- A position sensor lies beside a hydraulic cylinder. Its thin rod has to move with the piston rod, and this part links them.
- Piston rod: 28 mm, chromed. Sensor rod: parallel to it, 54 mm away, with an M6×1 end thread 10 mm long.
- With the cylinder closed, 28 mm of piston rod lies between the gland and the rod's eye. The eye's weld takes 9 mm of it, and the wiper's lip, which stands out of the gland, 2 mm.
- The part goes on from the rod's far end before the gland and piston. It must be set along the rod, and turned to line up with the sensor.
- Load: only the sensor's drag, up to 20 N.
- Must not damage the chrome that passes through the seals.
- Oil, water and dust. 50 a year.

With 20 N at 54 mm there is only about 1 N m to carry, so mild steel S235 is ample. The outline is cut by laser from 10 mm plate, then drilled, tapped and chamfered. Bare, it would rust in the water, so it is painted, with the bore and both threads masked.

The part is a closed ring with an arm. Since it goes on from the end of the rod, the ring needs no split. Its hole is 28.3 mm, so it slides and turns freely until one M6 set screw locks it. The ring's wall is nearly 8 mm, enough thread for that screw.

On its way to its place the ring slides over the chrome that the seals run on, and sharp edges could score it. So the bore has a 0.5 mm chamfer at both ends, and the burr where the screw's hole breaks into it is taken off after tapping, before the ring goes on the rod.

The arm narrows to R9 round the sensor's M6 thread, and the 10 mm thickness takes its full length. It also leaves 7 mm of the clear rod free, so the clamp touches neither the wiper's lip nor the eye's weld when the cylinder is closed. The screw's mark on the chrome then always stays outside the seals.

The model, in build123d:

```python
"""Rod clamp 28."""

import math
from collections import namedtuple
from build123d import *

Bore = namedtuple("Bore", "bore tube rod thread pocket sensor seal neck bevel")  # the cap's neck and the rod's bevel are welded to the eyes
SMALL = Bore(50, 62, 28, 16, 36, 54, 3, 36, 9)
CLAMP_T = 10
CLAMP_WALL = 8
CLAMP_PLAY = 0.3
BORE_EDGE = 0.5  # chamfer at both ends of the bore, which slides over the chrome
SENSOR_ROD = 6


def polar(r, angle, centre=(0, 0)):
    return centre[0] + r * math.cos(math.radians(angle)), centre[1] + r * math.sin(math.radians(angle))


def outward(first, second):
    """The angle at which a belt's run from one circle (x, y, r) to the next faces out."""
    (x0, y0, r0), (x1, y1, r1) = first, second
    return math.degrees(math.atan2(y1 - y0, x1 - x0) - math.acos((r0 - r1) / math.hypot(x1 - x0, y1 - y0)))


def belt(circles):
    """The face inside a belt drawn anticlockwise round circles (x, y, r); r = 0 is a sharp corner, r < 0 a hollow."""
    runs = [[Vector(polar(r, outward(*pair), (x, y))) for x, y, r in pair] for pair in zip(circles, circles[1:] + circles[:1])]
    edges = []
    for (a, b), (c, _) in zip(runs, runs[1:] + runs[:1]):
        edges.append(Edge.make_line(a, b))
        if (c - b).length > 1e-6:
            edges.append(Edge.make_tangent_arc(b, b - a, c))
    return Face(Wire(edges))


def pierced(outline, holes):
    """An outline less round holes (x, y, d)."""
    with BuildSketch() as flat:
        add(outline)
        for x, y, d in holes:
            with Locations((x, y)):
                Circle(d / 2, mode=Mode.SUBTRACT)
    return flat.face()


def rod(d, start, way, length):
    return Solid.make_cylinder(d / 2, length, Plane(start, z_dir=way))


grips = SMALL.rod
size = SMALL
thread = SENSOR_ROD

outside = grips / 2 + CLAMP_WALL
with BuildPart() as clamp:
    extrude(pierced(belt([(0, 0, outside), (size.sensor, 0, thread / 2 + 6)]), [(0, 0, grips + CLAMP_PLAY), (size.sensor, 0, thread)]), CLAMP_T, dir=(0, 0, 1))
    chamfer([edge for edge in clamp.edges().filter_by(GeomType.CIRCLE) if abs(edge.radius - (grips + CLAMP_PLAY) / 2) < 0.01], BORE_EDGE)
    add(rod(6, (0, 0, CLAMP_T / 2), (-1, 0, 0), outside + 1), mode=Mode.SUBTRACT)  # its burr in the bore is taken off after tapping

result = clamp.part
```
